A crank handle has to spin freely on a handwheel without coming off. This part is its axle.

- Handle: aluminium, 42 mm long. It has an 8.1 mm bore for 29.6 mm from the wheel, then a 10.5 mm counterbore to the outer end.
- Handwheel: aluminium, with an M6 thread about 12.8 mm deep, square to its flat face.
- The handle needs a little end play and must not be clamped.
- Nothing may stand out of the handle's end, where the palm rests.
- Load: 100 N sideways, at worst at the handle's tip.
- It has to be fitted from the handle's open end with a common tool.
- Indoors, touched by hands; 400 a year.

Stock shoulder screws with an 8 mm shoulder have a 13 mm head, which won't enter the 10.5 mm counterbore. So this one is turned from bar, with a 10 mm head, 4.5 mm high. It ends 34.5 mm from the wheel, well inside the handle.

The shoulder is 8 mm in diameter and 30 mm long against the handle's 29.6 mm, which leaves 0.4 mm of end play. It seats on the wheel's face, so tightening never clamps the handle.

The M6 end is 11 mm long, with a 4.7 mm neck so that the thread runs out before the shoulder. The neck is the weak section. If the shoulder's seat gave no help, 100 N at 44 mm would bend it with 4.4 N·m, about 430 MPa. That would bend ordinary 304, so I use aged 17-4PH.

A 2 mm slot takes a plain screwdriver down the counterbore.

When the wheel is cranked clockwise, the handle drags the screw anticlockwise, which loosens it. Tightening alone may not hold it, so the M6 end goes in with medium-strength threadlocker, which a screwdriver can still undo. The threadlocker is put in the wheel's thread, because on the screw it could wipe off in the handle's bore and stop the handle spinning. It cures slowly on stainless steel and aluminium, so the wheel isn't cranked until the maker's curing time is up.

The part in FreeCAD (millimetres):

```python
"""Shoulder screw."""

import FreeCAD as App
import Part
from FreeCAD import Vector

EDGE = 0.5
STUD_L, STUD_NECK, STUD_NECK_L = 11, 4.7, 2  # the M6 end, fitted with threadlocker, and its neck
DRIVER_SLOT = 2
SHOULDER_D, SHOULDER_L, SHOULDER_HEAD, SHOULDER_HEAD_T = 8, 30, 10, 4.5


def rod(d, start, end):
    return Part.makeCylinder(d / 2, end - start, Vector(0, 0, start))


def ends(part):
    edges = sorted(part.Edges, key=lambda e: e.CenterOfMass.z)
    return [edges[0], edges[-1]]


def stud():
    """An M6 end with its relief, below z = 0."""
    neck = rod(STUD_NECK, -STUD_NECK_L, 0)
    return neck.fuse(rod(6, -STUD_L, -STUD_NECK_L))


top = SHOULDER_L + SHOULDER_HEAD_T
screw = stud()
screw = screw.fuse(rod(SHOULDER_D, 0, SHOULDER_L))
screw = screw.fuse(rod(SHOULDER_HEAD, SHOULDER_L, top)).removeSplitter()
screw = screw.makeChamfer(EDGE, ends(screw))

# The slot runs out past the head on both sides
slot = Part.makeBox(
    2 * SHOULDER_HEAD,
    DRIVER_SLOT,
    2 * DRIVER_SLOT,
    Vector(-SHOULDER_HEAD, -DRIVER_SLOT / 2, top - DRIVER_SLOT),
)

result = screw.cut(slot)
Part.show(result)
```
